- Used in two places in a slow feed drive. Two run as slipping gears on a turning 7.96 mm shaft; two run free as idlers on a fixed 7.96 mm stud.
- Each slipping gear has a cork ring, 30 outside, 16 inside and 1 thick, glued to both faces. A spring squeezes the stack with up to 61 N.
- Mates: 36-tooth gears, module 1, 20 degrees, 6 mm wide, on 36 mm centres. Ratio 1:1.
- Highest torque before slipping: 0.58 N m, at 4.5 rpm.
- No grease is allowed near the cork.
- 1,200 a year, ideally one part for both places.

Dry running and glue decide the material. Acetal runs dry too, but cork will not bond to it reliably. Phenolic laminate glues well and runs dry against both a steel shaft and plastic teeth.

The mates fix 36 teeth of module 1. I keep the face at their 6 mm: the worst tooth force is 0.58 / 0.018 = 32 N, so the root bends with about 32 / (6 × 1 × 0.38) = 14 MPa, well within the laminate.

The blank is a plain disc without a hub, bored 8 mm, which leaves 0.04 mm to turn on. Flat faces on both sides give the cork rings their full seat, and the same disc serves as an idler. That makes one hobbed part for all four places. The bore has 0.4 mm chamfers to help it onto the shaft, and the teeth are thinned by 0.08 mm for backlash.

The part in CadQuery (millimetres):

```python
"""Loose gear. Squeezed between the linings of a torque unit, or running free as an idler."""

from math import acos, cos, pi, radians, sin, tan
import cadquery as cq

MODULE, BACKLASH = 1, 0.08
FEED_TEETH = 36
SMALL = (8, 16, 5, 14, 7.6, 1.5, 0.8)          # bearing 688, DIN 471 8
GEAR_W = 6


def polar(radius, angle):
    return radius * cos(angle), radius * sin(angle)


def gear_outline(teeth):
    """Involute teeth of 20 degrees, the first on +x."""
    pitch = MODULE * teeth / 2
    base, root, tip = pitch * cos(radians(20)), pitch - 1.25 * MODULE, pitch + MODULE
    involute = lambda r: tan(acos(base / r)) - acos(base / r)
    half = lambda r: (pi * MODULE / 2 - BACKLASH) / (2 * pitch) + involute(pitch) - involute(max(r, base))
    start = max(root, base)
    outline = cq.Workplane("XY").moveTo(*polar(root, -half(root)))
    for k in range(teeth):
        at = 2 * pi * k / teeth
        if start > root:
            outline = outline.lineTo(*polar(start, at - half(root)))
        outline = (
            outline
            .threePointArc(polar(pitch, at - half(pitch)), polar(tip, at - half(tip)))
            .threePointArc(polar(tip, at), polar(tip, at + half(tip)))
            .threePointArc(polar(pitch, at + half(pitch)), polar(start, at + half(start)))
        )
        if start > root:
            outline = outline.lineTo(*polar(root, at + half(root)))
        outline = outline.threePointArc(
            polar(root, at + pi / teeth), polar(root, at + 2 * pi / teeth - half(root))
        )
    return outline.close()


teeth = FEED_TEETH
width = GEAR_W
bore = SMALL[0]

result = (
    gear_outline(teeth)
    .extrude(width)
    .cut(cq.Workplane("XY").circle(bore / 2).extrude(width))
    .edges(cq.selectors.BoxSelector((-1, -1, -1), (1, 1, width + 1)))
    .chamfer(0.4)
)
```
